A small gearmotor sets the cutting height of a robotic mower through this gear, a few times a day, inside a closed housing. It sits on a 4 mm shaft with a flat 1.5 mm from the axis and drives an acetal gear of module 1 with 40 teeth, 20 degree pressure angle, at 30 mm between centres. Below the motor's mounting plate, screw heads reach down 2.3 mm, the mating teeth lie from 4 to 10 mm, the shaft ends at 9.5 and a fixed rib stands at 10.6. The motor turns at 290 rpm and can give 0.27 N m at its limit. Yearly need: 2,000.

Centre distance and module leave 60 - 40 = 20 teeth. At a pitch radius of 10 mm, 0.27 N m puts 27 N on a tooth. Over 6 mm of shared width, with a form factor of 0.32, that is 27 / (6 × 1 × 0.32) = 14 MPa, which plastic carries easily.

It is therefore injection-moulded, teeth included. PA6 is chosen because it runs better against acetal than acetal on itself.

The gear is 7 mm wide, from 3 to 10 mm below the plate. It covers the mating teeth and clears the screw heads by 0.7 mm and the rib by 0.6, so the rib keeps it from working off the shaft.

The D-shaped bore is 3.93 mm, a press fit on the shaft, and its flat carries the torque. A ring-shaped recess, 4 mm deep, leaves hub and rim about 2 mm thick, so the teeth do not sink as they cool. Each tooth is 0.1 mm thin for backlash.

CAD program (CadQuery, mm):

```python
"""Lift pinion. Origin on its lower face, 10 mm below the mounting plate; Z points up, toward the motor."""

import math
import cadquery as cq


def polar(r, angle):
    return r * math.cos(math.radians(angle)), r * math.sin(math.radians(angle))


MODULE = 1
PINION_TEETH = 20


def gear_outline(teeth, backlash=0.2):
    """Involute teeth of 20 degrees, with a tooth on +X."""
    pitch = MODULE * teeth / 2
    base, tip, root = pitch * math.cos(math.radians(20)), pitch + MODULE, pitch - 1.25 * MODULE
    involute = lambda r: math.sqrt(max((r / base) ** 2 - 1, 0)) - math.acos(min(base / r, 1))
    half = lambda r: math.degrees((math.pi * MODULE - backlash) / (4 * pitch) + involute(pitch) - involute(r))
    at = lambda r, middle, side: polar(r, middle + side * half(r))
    outline = cq.Workplane("XY").moveTo(*at(root, 0, -1))
    for k in range(teeth):
        a, b = k * 360 / teeth, (k + 1) * 360 / teeth
        outline = (
            outline.threePointArc(at(pitch, a, -1), at(tip, a, -1))
            .lineTo(*at(tip, a, 1))
            .threePointArc(at(pitch, a, 1), at(root, a, 1))
        )
        if k < teeth - 1:
            outline = outline.lineTo(*at(root, b, -1))
    return outline.close()


def d_hole(d, flat, z0, z1):
    y = math.sqrt((d / 2) ** 2 - flat**2)
    return (
        cq.Workplane("XY", origin=(0, 0, z0))
        .moveTo(flat, -y)
        .lineTo(flat, y)
        .threePointArc((-d / 2, 0), (flat, -y))
        .close()
        .extrude(z1 - z0)
    )


groove = (
    cq.Workplane("XZ")
    .polyline([(4.2, 3), (6.6, 3), (6.8, 7), (4, 7)])
    .close()
    .revolve(360, (0, 0, 0), (0, 1, 0))
)

pinion = (
    gear_outline(PINION_TEETH)
    .extrude(7)
    .cut(groove)
    .cut(d_hole(3.93, 1.5, 0, 7))
)

result = pinion
```
